- Underside of the left wing of a 30 kg unmanned aeroplane. With the upper skin it forms the closed box that resists twisting.
- Datum: x aft from the main spar, y outward from the aeroplane's centre, z from the chord plane, where the two skins meet.
- At y 100 the leading edge is at x −100, the chord 331 and the depth 17. At y 1562 they are −85, 280 and 11.
- Ribs stand at y 100, 360, 620, 894, 1200 and 1490; stringers at x −26, 21 and 99, the last only to y 900.
- Two plywood webs join the skins: one at x 156 from y 100 to 900, and the rear spar at x 97 to 101 from y 900 to 1490, which closes the box ahead of the aileron.
- The aileron fills y 900 to 1490. It turns ±20° about x 118, z 6, with a nose radius of 13.5 to 10.
- A removable lid of 67.2 × 109.2, centred at x 58, y 885, gives access to a servo.
- The wing tip's spigot enters by 14 and has pilot holes at x −50 and 125.
- Air load about 300 Pa in level flight. Sun and rain; 120 a year.

This is a shallow curved panel nearly 1.5 m long, wanted 120 times a year. Thermoformed PC-ABS suits it: one mould, then trimming on a router. Hand-laid laminate would be lighter, but takes far more labour for each skin.

The wall is 1.5 mm, which gives about 0.65 kg. So thin a sheet would buckle in large panels, so it relies on bonding to the ribs, stringers and webs.

The edge stops 0.08 mm short of the chord plane, which leaves room for the bond to the upper skin. The aileron's cutout starts at x 108, so the skin reaches the aileron's round nose, and laps 3.5 mm under it at the inboard end. Its corners are rounded by 2.5 mm.

The servo opening is 68 × 110 mm and leaves 0.4 mm round the lid. Two 2.4 mm holes at y 1555 take the tip's screws from below, so the tip can be removed.

The model, in build123d:

```python
"""Lower skin left. Here y runs to the right, so the finished skin lies at negative y."""

import math
from functools import cache
from build123d import *

BUTT = 0.08  # each of two skins that are bonded edge to edge stops so far short of the joint
SMALL_HOLE = 2.4
OVERRUN = 20  # the room inside the skin is cut so far past each open end
WING_ROOT, WING_TIP = (100, -100, 331, 47, 17), (1562, -85, 280, 24, 11)
WING_WALL, UNDER_BLUNT = 1.5, 0.75
AILERON_Y = 900
AILERON_END = 1490
COVE_X = 110
TIP_SPIGOT = 14
TIP_SCREW_X = (-50, 125)
LID_X = 58
LID_Y = 885
LID_L = 68
LID_W = 110


def at(point, z_dir, x_dir=None):
    return Plane(origin=point, x_dir=x_dir, z_dir=z_dir).location


def station(y):
    """The plane across the span at y; it is extruded toward -y."""
    return Plane.XZ.offset(-y)


def between(a, b, value):
    """The row on the straight line through two rows whose first entry is value."""
    return [p + (q - p) * (value - a[0]) / (b[0] - a[0]) for p, q in zip(a, b)]


def bores(places, d, depth, above=1):
    """Holes down from the faces at those places."""
    return [place * Solid.make_cylinder(d / 2, depth + above, Plane.XY.offset(-depth)) for place in places]


FOIL_STEPS = 18
NACA = ((1, 2.969), (2, -1.26), (4, -3.516), (6, 2.843), (8, -1.036))  # power of the root of the chord, and its factor


def foil(lead, chord, height, inset=0, blunt=1, to=None):
    """One side of a four-digit NACA section from the leading edge to x = to, inset under the skin; blunt moves its crest forward."""
    power, to = 2 / blunt, lead + chord if to is None else to

    def point(t):
        z, rise = (height * sum(c * t**n for n, c in NACA), height * sum(n * c * t ** (n - 1) for n, c in NACA))
        slope = math.atan2(rise, chord * power * t ** (power - 1))
        return lead + chord * t**power + inset * math.sin(slope), z - inset * math.cos(slope)

    last = ((to - lead) / chord) ** (1 / power)
    for _ in range(4):
        last = (last**power + (to - point(last)[0]) / chord) ** (1 / power)
    return [point(last * k / FOIL_STEPS) for k in range(FOIL_STEPS + 1)]


def curve(points):
    return Edge.make_spline([Vector(p) for p in points], parameters=list(range(len(points))))


SKIRT = 8  # the room inside a skin reaches this far below the chord


def half_section(plane, points, skirt=False):
    """One side of a section, closed along the chord, or below it."""
    with BuildSketch(plane) as section:
        with BuildLine():
            add(curve(points))
            Polyline(points[-1], *([(points[-1][0], -SKIRT), (points[0][0], -SKIRT)] if skirt else []), points[0])
        make_face()
    return section.sketch


def half_wing(rows, inset=0, blunt=1):
    """Half of a wing, drawn above its chord plane; with inset, the room inside its skin."""
    with BuildPart() as body:
        loft([half_section(station(y), foil(lead, chord, height, inset, blunt, lead + chord + 2 * inset), inset > 0)
              for y, lead, chord, height in rows], ruled=True)
    return body.part


def wing_half(under, inset=0, overrun=0):
    ends = [between(WING_ROOT, WING_TIP, y) for y in (WING_ROOT[0] - overrun, WING_TIP[0] + overrun)]
    return half_wing([(*r[:3], r[4] if under else r[3]) for r in ends], inset, UNDER_BLUNT if under else 1)


def wing_sides(y, inset, to=None):
    _, lead, chord, above, below = between(WING_ROOT, WING_TIP, y)
    to = lead + 0.87 * chord if to is None else to
    return foil(lead, chord, above, inset, 1, to), foil(lead, chord, below, inset, UNDER_BLUNT, to)


def under_wing(x, y):
    """A place on the wing's lower skin, in the wing's frame; z points out of it."""
    (x0, z0), (x1, z1) = (wing_sides(y, 0, x + dx)[1][-1] for dx in (-1, 1))
    return at((x, y, -(z0 + z1) / 2), (z0 - z1, 0, x0 - x1), (x1 - x0, 0, z0 - z1))


def lid_outline(gap=0):
    with BuildSketch() as outline:
        with Locations((LID_X, LID_Y)):
            RectangleRounded(LID_L - 2 * gap, LID_W - 2 * gap, 5 - gap)
    return outline.sketch


def wing_cutouts(under):
    with BuildSketch() as cutouts:
        with Locations((COVE_X + 75 - 2 * under, (AILERON_Y + AILERON_END) / 2)):
            RectangleRounded(150, AILERON_END - AILERON_Y, 2.5)
        if under:
            add(lid_outline())
    return cutouts.sketch


def tip_screws(side=1):
    """In the wing's frame."""
    y = WING_TIP[0] - TIP_SPIGOT / 2
    return [Pos(0, (side - 1) * y, 0) * under_wing(x, y) for x in TIP_SCREW_X]


@cache
def wing_skin(under):
    with BuildPart() as skin:
        add(wing_half(under))
        add(wing_half(under, WING_WALL, OVERRUN), mode=Mode.SUBTRACT)
        split(bisect_by=Plane.XY.offset(BUTT))
        extrude(wing_cutouts(under), amount=60, both=True, mode=Mode.SUBTRACT)
        if under:
            mirror(about=Plane.XY, mode=Mode.REPLACE)
            add(bores(tip_screws(), SMALL_HOLE, 3), mode=Mode.SUBTRACT)
    return skin.part


shape = wing_skin(True)
plane = Plane.XZ

with BuildPart() as part:
    add(shape)
    mirror(about=plane, mode=Mode.REPLACE)

result = part.part
```
